- Ties the tops of two posts together on a band-loaded trainer and carries two band hooks.
- Datum: floor, centreline, and the plane through both post axes.
- The posts' flat inner faces are 172.5 mm each side of the centreline. Each has two tapped M10 holes in the datum plane, 1,955 and 2,005 mm high.
- The hooks face forward, 78 mm each side of the centreline and 1,985 mm high. Each has two M8 screws, 34 mm apart horizontally, into rivet nuts that need an 11 mm hole and a wall of 1.5 to 4.5 mm.
- Each hook pulls up to 1,000 N forward or down, about 80 mm ahead of its seat.
- Indoors; 1,000 a year.

One folded sheet can be tie, hook plate and end brackets at once, with no welding. It is 4 mm S235, laser cut, folded on three sides and powder coated; 4 mm is within the rivet nuts' grip.

The web stands 94 mm high, 27 mm ahead of the post axes. Its ends fold back into 45 mm tabs that lie on the posts, each with two 11 mm holes.

Two hooks pulling forward bend the member with 1,000 N x 94.5 mm = 94.5 Nm. A flat web alone would see 377 MPa, well past its 235 MPa yield. Folding the top edge back into a 25 mm lip brings that down to about 137 MPa. A downward pull also twists the web between its tabs; that is to be tested.

The four rivet-nut holes are lightly countersunk, so the hook plates lie flat.

The model, in CadQuery:

```python
"""Top member."""

import cadquery as cq

PM = (-1, 1)
RAIL_TUBE = (80, 40, 3)  # width, height, wall
HALF = RAIL_TUBE[1] / 2
CLEAR_10 = 11
RIVET_8 = (8, 11, 12, 18, 9)  # thread, d, head, length, thread_at: a rivet nut with a small countersunk head
TOP_X = 192.5
TOP_FACE_Y = -27
TOP_LOW = 1938
TOP_HIGH = 2032
TOP_T = 4
TOP_LIP = 25
TOP_TAB = 45
TOP_BOLT_Z = (1955, 2005)
HOOK_W = 70
HOOK_R = 15
HOOK_SLEEVE_L = 30
HOOK_SPACER = (10.5, 16, 8)  # bore, diameter, length of the spacer on the hook's rod
TAB_PITCH = 34
TOP_HOOK_X = 78
TOP_HOOK_Z = 1984
HOOK_HEEL = HOOK_R - HOOK_W / 2
HOOK_COLLAR = HOOK_HEEL - 2.2  # where the spacer seats on the first bend of the hook's rod
HOOK_SEAT = HOOK_COLLAR + HOOK_SPACER[2] + HOOK_SLEEVE_L
TAB_X = HOOK_SEAT - HOOK_SLEEVE_L / 2

half, top = TOP_X - HALF - 2 * TOP_T, TOP_HIGH - 2 * TOP_T
low_lip = top - TOP_T
back = TOP_FACE_Y + TOP_T  # rear of the front sheet


def block(width, front, depth):
    """A block as high as the front sheet, from its front face back."""
    return cq.Workplane("XY", origin=(0, front, TOP_LOW)).box(
        width, depth, low_lip - TOP_LOW, centered=(True, False, False)
    )


# front sheet with a tab folded back at each end; inside radius of one thickness
outer = block(2 * (half + 2 * TOP_T), TOP_FACE_Y, TOP_TAB).edges("|Z and <Y").fillet(2 * TOP_T)
inner = block(2 * (half + TOP_T), back, TOP_TAB - TOP_T).edges("|Z and <Y").fillet(TOP_T)
channel = outer.cut(inner)

# lip folded back along the top
lip = (
    cq.Workplane("YZ")
    .moveTo(TOP_FACE_Y, low_lip)
    .lineTo(TOP_FACE_Y, top)
    .tangentArcPoint((TOP_FACE_Y + 2 * TOP_T, TOP_HIGH), relative=False)
    .lineTo(TOP_FACE_Y + TOP_LIP, TOP_HIGH)
    .lineTo(TOP_FACE_Y + TOP_LIP, TOP_HIGH - TOP_T)
    .lineTo(back + TOP_T, TOP_HIGH - TOP_T)
    .tangentArcPoint((back, top), relative=False)
    .lineTo(back, low_lip)
    .close()
    .extrude(half, both=True)
)

bolts = (
    cq.Workplane("YZ")
    .pushPoints([(0, z) for z in TOP_BOLT_Z])
    .circle(CLEAR_10 / 2)
    .extrude(TOP_X, both=True)
)

hook_holes = [(i * TOP_HOOK_X + k * TAB_PITCH / 2, TOP_HOOK_Z + TAB_X) for i in PM for k in PM]

result = (
    channel.union(lip)
    .cut(bolts)
    .copyWorkplane(cq.Workplane("XZ", origin=(0, TOP_FACE_Y, 0)))
    .pushPoints(hook_holes)
    .cskHole(RIVET_8[1], RIVET_8[2], 90)
)
```
